- Purpose: stop line pressure from driving a valve stem out of its body, even with the drive removed. It also keeps the stem from dropping.
- Stem: 19.95 mm across, with a groove 16 mm in diameter and 2.2 mm wide. The groove's lower edge is 0.1 mm below the pocket floor. The stem turns 90° in use.
- Body: a round pocket, 47 mm across and 4.5 mm deep, centred on the stem, with two M4 threads 35 mm apart in its floor. The screw heads are 2.2 mm high, and nothing may stand above the pocket.
- It goes onto the stem before the stem is lowered into the body.
- Load: 500 N upwards at 16 bar, 750 N in the pressure test.
- Damp surroundings; 5,000 pieces a year.

A flat plate does this job, and at 5,000 a year it can be pierced and blanked in one die. 304 stainless needs no coating in the damp.

The thickness is 2 mm. It fits the 2.2 mm groove with 0.2 mm to spare, so the stem turns freely. With the 2.2 mm screw heads the stack is 4.2 mm, below the 4.5 mm pocket.

A closed ring could not pass the full stem, so a 16.5 mm slot runs in from one side to the centre. The plate slides into the groove sideways. Its outside is 46 mm, so once it lies in the 47 mm pocket it cannot slide off again, even before the screws are in.

The 4.5 mm screw holes leave 3.25 mm to the rim and 7 mm to the slot. Both webs are wider than the sheet is thick, which the punches need. The slot's mouth is rounded, and tumbling takes off the burrs.

CAD program (FreeCAD, mm):

```python
"""Retainer. Slotted plate in the stem's groove, against blow-out"""

import FreeCAD as App
import Part
from FreeCAD import Vector
import math

RETAINER_D, RETAINER_T, GROOVE_D = 46, 2, 16
RETAINER_PITCH = 35
RETAINER_HOLE = 4.5
RETAINER_SCREWS = [(side * RETAINER_PITCH / 2, 0) for side in (-1, 1)]

outer_r = RETAINER_D / 2
slot_r = (GROOVE_D + 0.5) / 2
corner_r = 2

# Centre of the rounded corner at the slot's mouth, and its end on the rim
corner_x = slot_r + corner_r
corner_y = math.sqrt((outer_r - corner_r) ** 2 - corner_x ** 2)
rim_x = corner_x * outer_r / (outer_r - corner_r)
rim_y = corner_y * outer_r / (outer_r - corner_r)

outline = Part.Wire([
    Part.Arc(Vector(rim_x, rim_y, 0), Vector(0, -outer_r, 0), Vector(-rim_x, rim_y, 0)).toShape(),
    Part.Arc(Vector(-rim_x, rim_y, 0), Vector(-corner_x, corner_y + corner_r, 0),
             Vector(-slot_r, corner_y, 0)).toShape(),
    Part.LineSegment(Vector(-slot_r, corner_y, 0), Vector(-slot_r, 0, 0)).toShape(),
    Part.Arc(Vector(-slot_r, 0, 0), Vector(0, -slot_r, 0), Vector(slot_r, 0, 0)).toShape(),
    Part.LineSegment(Vector(slot_r, 0, 0), Vector(slot_r, corner_y, 0)).toShape(),
    Part.Arc(Vector(slot_r, corner_y, 0), Vector(corner_x, corner_y + corner_r, 0),
             Vector(rim_x, rim_y, 0)).toShape(),
])
plate = Part.Face(outline).extrude(Vector(0, 0, RETAINER_T))

for x, y in RETAINER_SCREWS:
    plate = plate.cut(Part.makeCylinder(RETAINER_HOLE / 2, RETAINER_T + 2, Vector(x, y, -1)))

result = plate
Part.show(result)
```
